- Two of these hold the friction hinges of a load lock's clear lid, one on each side. Measure from the lock's centre plane and its flat top.
- The lid's sides are at ±138 mm and the lock's own sides at ±150 mm. The lid is 20 mm thick.
- Hinge axis: 10 mm above the top, running across the lock. Each hinge's shaft ends in an 8 mm knurl, which must not turn in the block.
- Lock top: 12 mm plate with two M4 threads per side, 144.25 mm from the centre plane and 13 mm in front of and behind the axis.
- Each hinge brakes with 2.5 N m in both directions as the lid swings through 95°.
- Clean-room air, opened by hand for every wafer.
- 60 a year.

There are only 12 mm between the lid and the lock's side. The block is 11.5 mm wide, which leaves 0.5 mm beside the lid and puts its outer face flush with the lock.

It is milled from 6061 flat bar. The shaft's seat is reamed to 7.97 mm right through, so the knurl grips over the full width. At a radius of 4 mm the hinge's 2.5 N m becomes 2,500 / 4 = 625 N round the knurl.

The same torque tries to tip the block off the lock. Two M4 screws 26 mm apart see about 2,500 / 26 = 96 N, which is little for them. Their heads sit 14 mm deep, so M4 × 12 screws pass 4 mm of block and take 8 mm of thread in the 12 mm top. Between each head's bore and the shaft's seat 5 mm of metal remains.

At 18 mm high the block stays 2 mm below the lid's surface.

The part in build123d (millimetres):

```python
"""Hinge block. The origin is on the lock's top, under the hinge axis and in the middle of the block's width, 144.25 mm from the lock's centre plane."""

from build123d import *

UP = (0, 0, 1)
RIGHT = (1, 0, 0)
BACK = (0, 1, 0)
CLEAR = {3: 3.4, 4: 4.5, 5: 5.5, 6: 6.6, 8: 9, 10: 11, 16: 16.5, 20: 20.5, 22: 22.5}
TIGHT = -0.03
LEAD_IN = 0.5
HEAD = {3: 5.5, 4: 7, 5: 8.5, 6: 10, 8: 13, 10: 16, 16: 24}  # cap head's diameter, and hexagon across flats
LID_T = 20
HINGE_W = 11.5
HINGE_SCREWS = (-13, 13)
HINGE_SCREW_SINK = 14
HINGE_KNURL_D = 8
CUT = Mode.SUBTRACT
BELOW = (Align.CENTER, Align.CENTER, Align.MAX)


def seat(point, way=UP, across=None):
    """A place whose z points along way."""
    way = Vector(way).normalized()
    across = Vector(across or (BACK if abs(way.X) > 0.9 else RIGHT))
    return Location(Plane(origin=point, x_dir=across - way * across.dot(way), z_dir=way))


def seats(points, way=UP, frame=Pos()):
    return [frame * seat(point, way) for point in points]


def profile(plane, points):
    """A closed outline; a third number rounds that corner."""
    with BuildSketch(plane) as outline:
        Polygon(*[point[:2] for point in points], align=None)
        for u, v, r in [point for point in points if len(point) == 3]:
            fillet(outline.vertices().sort_by_distance((u, v, 0))[0], r)
    return outline.sketch


def prism(plane, points, start, end, mode=Mode.ADD):
    extrude(profile(plane.offset(start), points), end - start, dir=plane.z_dir, mode=mode)


def drill(places, d, depth):
    """Holes that go in against each place's z; a tapped hole has its thread's major diameter."""
    with Locations(*places):
        Cylinder(d / 2, depth, align=BELOW, mode=CUT)


def ream(places, d, depth, blind=False):
    """A seat with a lead-in; under a blind one the drilled hole runs on."""
    drill(places, d, depth)
    if blind:
        drill(places, round(d - 0.2, 1), depth + 1)
    with Locations(*places):
        Cone(d / 2 - LEAD_IN, d / 2 + LEAD_IN, 2 * LEAD_IN, align=BELOW, mode=CUT)


def counterbore(places, m, through, deep=None):
    drill(places, CLEAR[m], through)
    drill(places, HEAD[m] + 1, deep or m + 1)


with BuildPart() as p:
    prism(Plane.YZ, [(-20, 0), (20, 0), (20, LID_T - 2, 2), (-20, LID_T - 2, 2)], -HINGE_W / 2, HINGE_W / 2)
    ream([seat((HINGE_W / 2, 0, LID_T / 2), RIGHT)], HINGE_KNURL_D + TIGHT, HINGE_W)
    counterbore(seats([(0, y, LID_T - 2) for y in HINGE_SCREWS]), 4, LID_T, HINGE_SCREW_SINK)

result = p.part
```
